Inside an outdoor fibre closure, one metal-to-metal path must join six cable anchors to an earth stud, and the same part passes each anchor's 1,000 N downward pull into the plastic floor it lies on. From the closure's axis, the anchors' M4 screws sit 16 mm out at 0, 180, 240 and 300° and at (±13, 14), and the outer four stand on soles that reach 31 mm out; the M5 stud, with an 8 mm shoulder below, is at (-34, 24), and 3.5 mm tapping screws go into the floor at (±24.2, -14) and (0, 14). It must leave free an H-shaped post of 37 × 17 mm on the axis, round cable bores of 19.6 mm centred 38.5 mm out at those four angles, and 15 mm cables in an oval bore that spans y = 22.2 to 45.8; yearly need is 20,000.

Six screws, one stud and six loads meet in a single flat blank of stainless 304, stamped in a progressive die. It needs no plating to stay conductive at its joints.

The thickness is 2.66 mm, which gives each M4 hole 2.66 / 0.7 = 3.8 threads without nuts underneath, where nobody could hold them.

The outline follows the anchors. Its edges lie 31.5 mm from the axis, just beyond their soles, with 20 mm notches that clear the round bores. At the rear it stops at y = 27.5. It covers part of the oval bore there to support two anchors, yet leaves 45.8 - 27.5 = 18.3 mm for a 15 mm cable. An arm reaches out to the stud, where the nut clamps the plate on the metal shoulder.

The window follows the post's H, so metal is kept between its fins. Three tapping screws only hold the plate down, as the cables' pull presses it on to the floor.

The part in OpenSCAD (millimetres):

```openscad
// Earth plate. Carries the anchors in tapped holes and bonds them to the stud.

$fn = 96;

function polar(r, angle) = r * [cos(angle), sin(angle)];

PORT_ANGLES = [180, 240, 300, 0];
PORTS = [for (a = PORT_ANGLES) polar(38.5, a)];
OVAL_L = 55;
OVAL_W = 29;
POST_W = 36;
POST_D = 16;
POST_CORE = 13;
FIN = 1.9;
ANCHOR_R = 25;
FOOT_HOLE = 9;
CLAMP_D = 4;
REAR_ANCHOR_X = (OVAL_L - OVAL_W) / 2;  // two for the oval port
REAR_ANCHOR_Y = 23;
ANCHOR_SPOTS = [
    for (a = PORT_ANGLES) [polar(ANCHOR_R, a), a],
    for (s = [1, -1]) [[s * REAR_ANCHOR_X, REAR_ANCHOR_Y], 90]
];
ANCHOR_SCREWS = [for (spot = ANCHOR_SPOTS) spot[0] - polar(FOOT_HOLE, spot[1])];
STUD_AT = [-34, 24];
EARTH_T = 2.66;
EARTH_EDGE = 31.5;
EARTH_REAR = 27.5;
EARTH_PORT_D = 20;
TAPPING_HOLE = 3.8;
EARTH_SCREWS = [polar(28, 210), polar(28, 330), [0, 14]];
EARTH_CORNER = EARTH_EDGE / cos(30);
EARTH_OUTLINE = [
    for (a = [210, 270, 330]) concat(polar(EARTH_CORNER, a), 8),
    [EARTH_EDGE, EARTH_REAR, 6],
    [-25, EARTH_REAR, 3],
    [-29, 31, 3],
    [-41, 31, 7],
    [-41, 17, 7],
    [-EARTH_EDGE, 14, 2]
];  // x, y, corner radius; an arm reaches the stud
M5_HOLE = 5.5;

// Points of the arc of radius r that rounds corner p between a and b.
function corner_arc(a, p, b, r) =
    let (
        d1 = p - a,
        d2 = b - p,
        heading = atan2(d1.y, d1.x),
        turn = atan2(cross(d1, d2), d1 * d2),
        side = sign(turn),
        start = p - polar(r * tan(abs(turn) / 2), heading),
        centre = start + side * polar(r, heading + 90),
        steps = ceil($fn * abs(turn) / 360)
    )
    [for (i = [0 : steps]) centre + side * polar(r, heading - 90 + turn * i / steps)];

// A polygon of [x, y, corner radius].
module rounded(corners) {
    n = len(corners);
    xy = [for (c = corners) [c.x, c.y]];
    polygon([
        for (i = [0 : n - 1])
            each corner_arc(xy[(i + n - 1) % n], xy[i], xy[(i + 1) % n], corners[i].z)
    ]);
}

// The earth plate's opening for the post.
module earth_window() {
    gap = 0.9;
    x = POST_W / 2 + gap;
    core = POST_CORE / 2 + gap;
    y0 = POST_D / 2 - FIN - gap;
    y1 = POST_D / 2 + gap;
    side = [[x, -y1], [x, -y0], [core, -y0], [core, y0], [x, y0], [x, y1]];
    rounded([for (s = [1, -1]) for (p = side) [s * p.x, s * p.y, 0.8]]);
}

module holes(spots, d) {
    for (at = spots) translate(at) circle(d = d);
}

linear_extrude(EARTH_T)
    difference() {
        rounded(EARTH_OUTLINE);
        earth_window();
        holes(PORTS, EARTH_PORT_D);
        holes(EARTH_SCREWS, TAPPING_HOLE);
        holes(ANCHOR_SCREWS, CLAMP_D);
        holes([STUD_AT], M5_HOLE);
    }
```
